Wires leave a turning robot turret downward through its hollow steel spindle. At the top they need to be held, so that all twisting happens in the free loop below and no wire rubs on steel.

- Spindle mouth: 38 mm bore, 6 mm deep, ending on a shoulder where the bore narrows to 36 mm.
- Bundle: 9.1 mm across, made of twelve single wires and two screened cables. It comes down 6 mm behind the spindle's axis, in the gap between two motors.
- The plugs are already on the wires at the turret end, so the bundle can't be threaded through a closed hole there.
- The part stays in place by itself, without screws or glue, while the turret turns 96° each way from the middle.
- Damp air, 5 to 35 °C; 80 a year.

The part must squeeze both the wires and its own seat, so it is rubber. EPDM stands damp air, and a flat shape can be cut from 6 mm sheet, the depth of the mouth, without a mould.

The disc is 39 mm across for a 38 mm seat. A 2 mm slit runs from the wire hole to the edge, so the bundle goes in sideways. Pressing the disc in shortens its rim by π × 1 = 3.1 mm, more than the slit's width, so the slit closes and the rubber stays squeezed.

The wire hole is cut at 9.5 mm. With the slit shut its edge is 9.5π − 2 = 27.8 mm long, which makes a hole of 8.9 mm round a 9.1 mm bundle: a light grip that doesn't crush the screened cables.

The hole sits 6 mm off centre, so the wires drop straight from the gap between the motors. The spindle's shoulder stops the disc from sliding down.

CAD program (FreeCAD, mm):

```python
"""Cable bush."""

import math

import FreeCAD as App
import Part
from FreeCAD import Vector

TURRET_MID = -6  # the gap between the two motors
SPINDLE = ((44.98, -80, -60), (49.99, -60, 7), (57, 7, 8), (73, 8, 15), (43.96, 15, 19)), ((36, -80, 13), (38, 13, 19))
BUSH, BUSH_D, BUSH_BORE, BUSH_SLIT = SPINDLE[1][-1][1:], 39, 9.5, 2  # shut, the bore is 8.9 round a bundle of 9.1


def cable_bush_blank():
    """The harness goes in through the slit, which closes as the bush is pressed down on its shoulder in the spindle."""
    y = BUSH_SLIT / 2
    x_outer = -math.sqrt((BUSH_D / 2) ** 2 - y**2)
    x_bore = TURRET_MID - math.sqrt((BUSH_BORE / 2) ** 2 - y**2)
    outer = Part.Arc(Vector(x_outer, -y, 0), Vector(BUSH_D / 2, 0, 0), Vector(x_outer, y, 0))
    bore = Part.Arc(Vector(x_bore, y, 0), Vector(TURRET_MID + BUSH_BORE / 2, 0, 0), Vector(x_bore, -y, 0))
    edges = [
        outer.toShape(),
        Part.makeLine(Vector(x_outer, y, 0), Vector(x_bore, y, 0)),
        bore.toShape(),
        Part.makeLine(Vector(x_bore, -y, 0), Vector(x_outer, -y, 0)),
    ]
    return Part.Face(Part.Wire(edges))


blank = cable_bush_blank()
lane = BUSH

result = blank.translated(Vector(0, 0, lane[0])).extrude(Vector(0, 0, lane[1] - lane[0]))
Part.show(result)
```
